A wall printer of about 70 kg rolls on two axles, joined by a toothed belt. One of them is also driven by a second belt. One part should serve both places; 600 are needed a year.

All positions are from the axle's middle:
- Ball bearings, bore 15, width 11, with their outer faces at 215 on both sides.
- Wheels, bore 15, bearing on the axle from 225 to 259. Each carries 175 N at 245 and must come off by hand.
- A cap with an M5 countersunk screw holds each wheel from outside and seats on the axle's end.
- A loose spacer and a wave washer, 10 long together, fill the gap between each bearing's inner ring and its wheel. They hold wheels and axle lengthways, so the axle needs no shoulder.
- Toothed pulleys, bore 15, at 72.5 to 99.5 (driven axle only) and 132.5 to 159.5. Their belts pull the same way, with up to 360 N and 210 N.
- Wheels and pulleys take 5 x 5 x 22 parallel keys.
- Indoor use, with plaster dust.

Bearings, wheels and pulleys all have a 15 mm bore, so the axle can be plain ground shafting, sawn to 518 mm. Its ends then lie at 259, where the caps seat.

The belts bend it most: 360 N at 90 and 210 N at 150 give about 40 N m together with the wheel load. At the keyed section, with a modulus of some 260 mm³, that is 155 MPa, which hardened shaft steel bears easily.

From 216 outwards the ends are ground to 14.95. Wheels slide on by hand there, and the bearings pass over without force until they reach their seats.

Four keyways, 3 mm deep, are milled in one line: one for each wheel and two for the pulleys. The axle without the second belt leaves one empty, which is cheaper than keeping two parts. Each end has an M5 thread 12 mm deep for its cap. The steel is blackened against rust.

The part in build123d (millimetres):

```python
"""Axle."""

from build123d import *

X = Vector(1, 0, 0)
Z = Vector(0, 0, 1)
BOTH = (-1, 1)
CUT = Mode.SUBTRACT
PITCH = {3: 0.5, 4: 0.7, 5: 0.8, 6: 1, 8: 1.25}  # ISO metric coarse
KEY_W = 5
KEY_L = 22
KEY_SEAT = 3
GAUGE = 490
SIDE_Y = 215
WHEEL_W = 40
CAP_T = 6
WHEEL_Y = (GAUGE - WHEEL_W) / 2  # inner face
AXLE_D, AXLE_PLAY, AXLE_HALF = 15, 0.05, WHEEL_Y + WHEEL_W - CAP_T  # h6 shafting, on whose ends the caps seat
BELT_OUT = 30
LINK_Y = 150
TRAVEL_AT = Vector(57.2, 60, 140)  # face of the travel gearbox, for a belt of 300


def seat(at, way, across=None):
    """A place whose z points along way."""
    way = Vector(way)
    return Location(Plane(Vector(at), x_dir=across or (Z.cross(way) if abs(way.Z) < 0.99 else X), z_dir=way))


def rods(spots, way, d, length, mode=Mode.ADD):
    with Locations(*[seat(p, way) for p in spots]):
        Cylinder(d / 2, length, align=(Align.CENTER, Align.CENTER, Align.MIN), mode=mode)


def holes(spots, way, d, depth):
    rods(spots, way, d, depth, CUT)


def slots(places, length, w, thick, mode=CUT):
    with BuildSketch(*[Plane(p) for p in places]) as outline:
        SlotOverall(length, w)
    extrude(outline.sketch, thick, mode=mode)


def shape(plane, corners):
    """A sketch through corners (u, v) or (u, v, radius)."""
    with BuildSketch(plane) as outline:
        Polygon(*[c[:2] for c in corners], align=None)
        for u, v, r in (c for c in corners if len(c) == 3):
            fillet(outline.vertices().sort_by_distance((u, v, 0))[0], r)
    return outline.sketch


def turned(corners, mode=Mode.ADD):
    """Revolves corners (radius, z) about z."""
    revolve(shape(Plane.XZ, corners), Axis.Z, mode=mode)


def tapped(spots, way, d, depth):
    """Blind threads, with the tap drill's run and point below them."""
    core, drilled = d - PITCH[d], depth + 3 * PITCH[d]
    holes(spots, way, d, depth)
    holes(spots, way, core, drilled)
    with Locations(*[seat(Vector(p) + way * drilled, way) for p in spots]):
        Cone(core / 2, 0, 0.3 * core, align=(Align.CENTER, Align.CENTER, Align.MIN), mode=CUT)


def axle_end(side):
    r, step = (AXLE_D - AXLE_PLAY) / 2, SIDE_Y + 1
    return [(u, side * v) for u, v in ((AXLE_D / 2, step), (r, step + 1), (r, AXLE_HALF - 0.8), (r - 0.4, AXLE_HALF))][::side]


KEYS_ALONG = (-(WHEEL_Y + (WHEEL_W - CAP_T) / 2), WHEEL_Y + (WHEEL_W - CAP_T) / 2, TRAVEL_AT.Y + BELT_OUT - 3, LINK_Y - 3)

with BuildPart() as p:
    turned([(0, -AXLE_HALF), *axle_end(-1), *axle_end(1), (0, AXLE_HALF)])
    slots([seat((AXLE_D / 2 - KEY_SEAT, 0, z), X, Z) for z in KEYS_ALONG], KEY_L, KEY_W, KEY_SEAT)
    for s in BOTH:
        tapped([Z * (s * AXLE_HALF)], Z * -s, 5, 12)

result = p.part
```
